Main body of a guided pneumatic cylinder; x runs back from its front face.

- Piston 49.6 mm, sealed, between x 14 and 178. Air 1.0 MPa, proof 1.5.
- Front collar: flange 53.9 x 4, plug 51.4 to x 9. Rear cover: rim 51.9, x 183 to 187.5, 1.5 mm O-ring round it, 52 x 2 circlip behind; blow 7.5 kN rearward.
- Two 25 mm guide rods, 55 each side, pass right through. Bushes: 30 (x 7.5 to 35.5) and 28 (x 60 to 88). Wipers 33.8 and 34 mm circlips in front.
- Lock on the front: four M6, 50 square.
- Back: four M8 through or M10, 124 x 66, first pair x 24; M8 T-slots 92 apart. Rear: four M10, 130 x 40. Dowels 5 mm, 66 apart on both.
- Switch slots 6.2 wide, mouth 5.4.
- Quarter-inch ports on the broad front; spares, plugged, on a narrow side. A 5 mm ball, pressed into the rear face, seals the drilling that joins the two rear ports.
- 1,200 a year.

At 1,200 a year the body uses 233 m of bar, enough for its own hollow die. I extrude 6063-T6 with the slots and three bores in the section, saw it to 194 mm, machine it, hone the cylinder and hard anodise it.

The section, 148 x 64 mm, leaves about 3.9 mm between the 50 mm bore and the switch slots: 1.5 x 50 / 7.8 = 10 MPa at proof. The rear O-ring's groove thins this to 1.8 mm, or 23 MPa.

The front seat is 51.5 mm wide to x 16.5. The air drilling opens into it, so the piston seal passes the hole untouched. The rear drilling leans 3.5° forward to open ahead of the cover. Behind the circlip groove 4.5 mm of metal takes the piston's blow.

The two bushes of each guide rod press in from the front, each against its own shoulder. The spare rear port sits ahead of the rear M10 holes, joined by a lengthwise drilling.

The part in CadQuery (millimetres):

```python
"""Body."""

import math
import cadquery as cq

BORE, STROKE = 50, 150
BODY_L, BODY_T, BODY_H = STROKE + 44, 64, 148
FACE, AXIS_Z = BODY_T / 2, BODY_H / 2
GUIDE_Z = 55
SLIP = 0.1
END_PLAY = 0.2  # of a piece between a shoulder and a retaining ring
LEAD, BREAK = 0.5, 0.3  # lead-in chamfer, broken edge
SEAL_LEAD = (0.4, 0.7)  # 30 degree lead-in for seals: across, along
POINT = 140  # drill point
M6 = (6, 1, 5)
M10 = (10, 1.5, 8.6)
PIPE_4 = (13.157, 1.337, 11.5)
BODY_CHAMFER, DIE_R = 1, 0.4
RELIEF = [(-FACE, 60), (-22, 55), (-22, 47), (-19.5, 44.5), (-19.5, 41), (-FACE, 41)]  # channel beside the upper guide
BAND_W, BAND_DEPTH = 50, 0.5
CHANNEL_W, CHANNEL_DEPTH = 16.4, 3
SWITCH_Z, SWITCH_MOUTH, SWITCH_W, SWITCH_LIP, SWITCH_DEPTH = 12.8, 5.4, 6.2, 2, 5
TEE_Z, TEE_NECK, TEE_LIP, TEE_W, TEE_FLOOR, TEE_DEPTH = 46, 8.5, 4.5, 13.5, 12, 13.5  # T-slots for M8 bolts
GUIDE_VOID = 26.4  # as extruded
MOUNT_X, MOUNT_Z, MOUNT_SINK, MOUNT_SINK_DEPTH = (24, 148), 33, 14, 9
MOUNT_THREAD, REAR_THREAD = 20, 22  # M10 in the far face and the rear
TOOLING = (40, 130)  # M10 pattern on the rear
DOWEL, DOWEL_DEPTH, DOWEL_SLOT, DOWEL_SLOT_DEPTH = 5, 8, 6, 4  # for ISO 2338 pins of 5
DOWEL_X = sum(MOUNT_X) / 2
PORT_X, PORT_Z = (14, BODY_L - 11), -47
PORT_THREAD, PORT_DEPTH = 13.7, 15.8  # the 11 of full thread that ISO 7-1 asks, and the tap's lead
SIDE_PORT_X = (12, STROKE + 9)
SIDE_PORT_Y = -22.5
WAY, WAY_Y = 4, -19  # from each side port
FEED_Z, FEED_ANGLE, FEED_L = -50.2, 37, 48  # slanting from each face port's mouth into the bore
FEED_SKEW = (0, -3.5)  # the rear one leans forward, and opens ahead of the cover
PLUG_SEAT, PLUG_SEAT_DEPTH, BORE_LEAD = 51.5, 16.5, (0.6, 1)  # wider than the piston seal, which passes the front feed untouched
LINK = 4.8
BALL_SEAT = 4.95
BALL_SEAT_DEPTH = 4
MOUTH, MOUTH_DEPTH = 34, 7.5
FRONT_BUSH, REAR_BUSH, BUSH_SEAT_DEPTH, BUSH_L = 30, 28, 88, 28  # each is pressed against a shoulder of its own
SMALL_CLIP = 35.7
SMALL_CLIP_T = 1.5
SMALL_CLIP_X = 1.5
HOLDER_X = SMALL_CLIP_X + SMALL_CLIP_T
COVER_SEAT = 52
CLIP = 55
CLIP_GROOVE_W = 2.15
REAR_LIP = 4.5
CORD_GROOVE_W = 2
CORD_GROOVE_DEPTH = 1.15
REAR_GASKET_X = BODY_L - 8.9
BUMPER_T = 5
BUMPER_PROUD = 2.5
FLANGE = 54
FLANGE_T = 4
COLLAR_PLUG_L = 9
FLANGE_SEAT_DEPTH = FLANGE_T + 0.1  # so that the lock seats on the body
COLLAR_L = COLLAR_PLUG_L + BUMPER_T - BUMPER_PROUD
PISTON_L = 14
PISTON_HOME = COLLAR_L + BUMPER_PROUD + STROKE
REAR_COVER_X = PISTON_HOME + PISTON_L + BUMPER_PROUD
FLUTE_R = 1
TIE_PITCH = 50
TIE_THREAD = 14
FEED_WAYS = [cq.Vector(math.tan(math.radians(skew)), math.cos(math.radians(FEED_ANGLE)), math.sin(math.radians(FEED_ANGLE))).normalized() for skew in FEED_SKEW]
LINK_L = BODY_L - SIDE_PORT_X[1] + WAY
FRONT_BUSH_DEPTH = MOUTH_DEPTH + BUSH_L
SIDES = (-1, 1)
GUIDES = [(0, side * GUIDE_Z) for side in SIDES]
TIES = [(a * TIE_PITCH / 2, b * TIE_PITCH / 2) for a in SIDES for b in SIDES]
TOOLING_HOLES = [(a * TOOLING[0] / 2, b * TOOLING[1] / 2) for a in SIDES for b in SIDES]
MOUNTS = [(x, side * MOUNT_Z) for x in MOUNT_X for side in SIDES]


def land(x0, x1, d, front=0.0, rear=0.0):
    """A diameter from x0 to x1 with a 45 degree chamfer at either end; negative chamfers open a bore."""
    start = [(x0, d - 2 * front), (x0 + abs(front), d)] if front else [(x0, d)]
    return start + ([(x1 - abs(rear), d), (x1, d - 2 * rear)] if rear else [(x1, d)])


def groove(middle, width, d):
    return middle - width / 2, middle + width / 2, d


REAR_GASKET_GROOVE = groove(REAR_GASKET_X, CORD_GROOVE_W, COVER_SEAT - SLIP + 2 * CORD_GROOVE_DEPTH)
REAR_FLANGE_X = REAR_COVER_X - BUMPER_PROUD + BUMPER_T
REAR_SEAT_DEPTH = BODY_L - REAR_FLANGE_X + END_PLAY


def inner_groove(x0, x1, d):
    return cq.Workplane("YZ", origin=(x0, 0, 0)).circle(d / 2).extrude(x1 - x0)


def drill_depth(thread, depth):
    """Full diameter under a thread of that depth."""
    return math.ceil(2 * (depth + 1.5 * thread[1] + 0.1)) / 2


def point_length(d):
    return d / 2 / math.tan(math.radians(POINT / 2))


def hole(*outline):
    """A cutter that goes down along -z through the (depth, diameter) given."""
    points = [(0, -outline[-1][0]), *[(d / 2, -depth) for depth, d in outline[::-1] if d], (0, -outline[0][0])]
    return cq.Workplane("XZ").polyline(points).close().revolve(360, (0, 0, 0), (0, 1, 0))


def drilled(d, depth):
    return hole((0, d), (depth, d), (depth + point_length(d), 0))


def tapped(thread, depth, flat_floor=None, lead=BREAK):
    major, _, core = thread
    floor = flat_floor or drill_depth(thread, depth)
    tip = [] if flat_floor else [(floor + point_length(core), 0)]
    return hole(*land(0, depth, major, -lead), *land(depth, floor, core), *tip)


def sunk(d, depth, lead=LEAD):
    return hole(*land(0, depth, d, -lead))


def seal_bore(d, start, depth, lead=SEAL_LEAD):
    """A bore whose mouth, at the depth start, lets a seal in."""
    return hole((start, d + 2 * lead[0]), (start + lead[1], d), (depth, d))


def facing(normal, points, cutter):
    """The cutter at places on a face with that outward normal."""
    places = [cq.Location(cq.Plane(point, normal=normal)) for point in points]
    return cq.Workplane().newObject([cutter.val().moved(place) for place in places])


def dowel_slot(at, normal):
    return cq.Workplane(cq.Plane(at, (0, 0, 1), normal)).slot2D(DOWEL_SLOT, DOWEL).extrude(-DOWEL_SLOT_DEPTH)


def dowel_hole():
    return hole(*land(0, DOWEL_DEPTH, DOWEL, -BREAK), *land(DOWEL_DEPTH, DOWEL_DEPTH + 1, DOWEL - 0.2), (DOWEL_DEPTH + 1 + point_length(DOWEL - 0.2), 0))


FRONT, REAR, NEAR, FAR, UNDER = (-1, 0, 0), (1, 0, 0), (0, -1, 0), (0, 1, 0), (0, 0, -1)


def rounded_slots(y, z, width, height, radius):
    """A pair of slots along the whole body, at z above and below the axis."""
    return (
        cq.Workplane("YZ")
        .pushPoints([(y, -z), (y, z)])
        .rect(width, height)
        .extrude(BODY_L)
        .edges("|X")
        .fillet(radius)
    )


def extrusion():
    """The body's extrusion, without its three bores."""
    relief = cq.Workplane("YZ").polyline(RELIEF).close().extrude(BODY_L).edges("|X").edges("not <Y").fillet(FLUTE_R)
    blank = cq.Workplane("YZ").rect(BODY_T, BODY_H).extrude(BODY_L).edges("|X").chamfer(BODY_CHAMFER).cut(relief)
    for side in SIDES:
        mouth, floor = BAND_W / 2 + BAND_DEPTH, BAND_W / 2 - BAND_DEPTH
        band = [(side * FACE, -mouth), (side * FACE, mouth), (side * (FACE - BAND_DEPTH), floor), (side * (FACE - BAND_DEPTH), -floor)]
        blank = blank.cut(cq.Workplane("YZ").polyline(band).close().extrude(BODY_L))
        blank = blank.cut(cq.Workplane("YZ").center(side * FACE, 0).rect(2 * CHANNEL_DEPTH, CHANNEL_W).extrude(BODY_L))
        mouths = [(side * FACE, -SWITCH_Z), (side * FACE, SWITCH_Z)]
        blank = blank.cut(cq.Workplane("YZ").pushPoints(mouths).rect(2 * SWITCH_LIP + 1, SWITCH_MOUTH).extrude(BODY_L))
        switch_y = side * (FACE - (SWITCH_DEPTH + SWITCH_LIP) / 2)
        blank = blank.cut(rounded_slots(switch_y, SWITCH_Z, SWITCH_DEPTH - SWITCH_LIP, SWITCH_W, 2 * DIE_R))
    blank = blank.cut(rounded_slots(FACE, TEE_Z, 2 * TEE_DEPTH, TEE_NECK, DIE_R))
    return blank.cut(rounded_slots(FACE - (TEE_FLOOR + TEE_LIP) / 2, TEE_Z, TEE_FLOOR - TEE_LIP, TEE_W, 2 * DIE_R))


body = extrusion()

# Cylinder bore, with the collar's seat in front and the cover's seat behind
for cutter in (
    sunk(FLANGE, FLANGE_SEAT_DEPTH, BREAK),
    seal_bore(PLUG_SEAT, FLANGE_SEAT_DEPTH, PLUG_SEAT_DEPTH),
    seal_bore(BORE, PLUG_SEAT_DEPTH, BODY_L, BORE_LEAD),
):
    body = body.cut(facing(FRONT, [(0, 0, 0)], cutter))
body = (
    body.cut(facing(REAR, [(BODY_L, 0, 0)], sunk(COVER_SEAT, REAR_SEAT_DEPTH, BREAK)))
    .cut(inner_groove(BODY_L - REAR_LIP - CLIP_GROOVE_W, BODY_L - REAR_LIP, CLIP))
    .cut(inner_groove(*REAR_GASKET_GROOVE))
)

# Guide bores
seats = land(MOUTH_DEPTH, FRONT_BUSH_DEPTH, FRONT_BUSH, -LEAD) + land(FRONT_BUSH_DEPTH, BUSH_SEAT_DEPTH, REAR_BUSH, -BREAK)
for cutter in (
    sunk(MOUTH, MOUTH_DEPTH, BREAK),
    hole(*land(SMALL_CLIP_X, HOLDER_X + 0.1, SMALL_CLIP)),
    hole(*seats, *land(BUSH_SEAT_DEPTH, BODY_L, GUIDE_VOID)),
):
    body = body.cut(facing(FRONT, [(0, y, z) for y, z in GUIDES], cutter))
body = body.cut(facing(FRONT, [(0, y, z) for y, z in TIES], tapped(M6, TIE_THREAD)))

# Mounting and dowel holes
near_mounts = [(x, -FACE, z) for x, z in MOUNTS]
body = (
    body.cut(facing(NEAR, near_mounts, sunk(MOUNT_SINK, MOUNT_SINK_DEPTH, BREAK)))
    .cut(facing(NEAR, near_mounts, hole(*land(0, BODY_T, M10[2]))))
    .cut(facing(FAR, [(x, FACE, z) for x, z in MOUNTS], sunk(M10[0], MOUNT_THREAD, BREAK)))
    .cut(facing(REAR, [(BODY_L, y, z) for y, z in TOOLING_HOLES], tapped(M10, REAR_THREAD)))
)
for normal, x, y in ((FAR, DOWEL_X, FACE), (REAR, BODY_L, 0)):
    body = body.cut(facing(normal, [(x, y, -MOUNT_Z)], dowel_hole()))
    body = body.cut(dowel_slot((x, y, MOUNT_Z), normal))

# Ports and air ways
port = tapped(PIPE_4, PORT_THREAD, PORT_DEPTH)
body = (
    body.cut(facing(NEAR, [(x, -FACE, PORT_Z) for x in PORT_X], port))
    .cut(facing(UNDER, [(x, SIDE_PORT_Y, -AXIS_Z) for x in SIDE_PORT_X], port))
    .cut(facing(UNDER, [(x, WAY_Y, -AXIS_Z) for x in SIDE_PORT_X], drilled(WAY, AXIS_Z + PORT_Z)))
    .cut(facing(REAR, [(BODY_L, WAY_Y, PORT_Z)], drilled(LINK, LINK_L)))
    .cut(facing(REAR, [(BODY_L, WAY_Y, PORT_Z)], sunk(BALL_SEAT, BALL_SEAT_DEPTH, BREAK)))
)
for x, way in zip(PORT_X, FEED_WAYS):
    body = body.cut(facing(way * -1, [(x, -FACE, FEED_Z)], hole(*land(WAY, FEED_L, WAY))))

result = body
```
